A filter holder stands in the neck of a suction flask. This part holds the holder's outlet tube in that neck and closes the gap between them. Heights are measured up from its lower face.

- Neck: made for a standard No. 8 stopper, 33 mm at the lower face and 41 mm at the upper face, 25 mm higher.
- Tube: hard plastic, on the centre line, 12.8 mm across at height 0 and 14.3 mm at 25, where it widens into a cone. It enters from above.
- Pushing the tube in by hand: at most 50 N.
- Vacuum in the flask: 1 bar of difference.
- Knock: 20 N sideways on the holder, 85 mm above the upper face.
- Splashes of water, and steam at 121 °C for 30 minutes.
- Quantity: 20,000 a year.

The part must seal on two tapers and still let a hand push the tube in, so it is a soft rubber cone. EPDM bears the steam.

The outside follows the neck: 41 to 33 mm over 25 mm, with 0.6 mm edge radii. The hole grips only in its upper part. It is 13 mm there, against a tube of 13.55 to 14.2 mm, so the rubber stretches by 4 to 9%. A 0.8 mm lead-in starts the tube. Below the grip the hole widens to 15.5 mm and leaves 1.4 mm a side round the tube at the lower face. A tight hole over the full length would add friction to the push. The push, estimated at about 32 N, is still to be tested.

It is compression moulded and cured, parted at the wide end. The pin for the hole stands in the cavity, and the widening hole lets it draw.

The part in OpenSCAD (millimetres):

```openscad
// Stopper.

$fn = 96;

STOPPER_TOP_D = 41;
STOPPER_END_D = 33;
STOPPER_H = 25;
STOPPER_EDGE = 0.6;
HOLE_EXIT_D = 15.5;
// the part of the hole that grips the stem
GRIP_D = 13;
GRIP_H = 12;
GRIP_LEAD = 0.8;
eps = 0.01;

rim = [[STOPPER_END_D / 2, 0], [STOPPER_TOP_D / 2, STOPPER_H]];
hole = [
    [GRIP_D / 2 + GRIP_LEAD, STOPPER_H],
    [GRIP_D / 2, STOPPER_H - GRIP_LEAD],
    [GRIP_D / 2, STOPPER_H - GRIP_H],
    [HOLE_EXIT_D / 2, 0]
];

// Half section of the plug, with its rim corners rounded.
// The corners on the axis are rounded too, but the hole removes them.
module plug_section() {
    offset(r = STOPPER_EDGE)
        offset(delta = -STOPPER_EDGE)
            polygon(concat([[0, 0]], rim, [[0, STOPPER_H]]));
}

// Half section of the hole, run out past both end faces.
module hole_section() {
    polygon(concat(
        [[-eps, STOPPER_H + eps], [hole[0][0], STOPPER_H + eps]],
        hole,
        [[hole[3][0], -eps], [-eps, -eps]]
    ));
}

module stopper() {
    rotate_extrude()
        difference() {
            plug_section();
            hole_section();
        }
}

stopper();
```
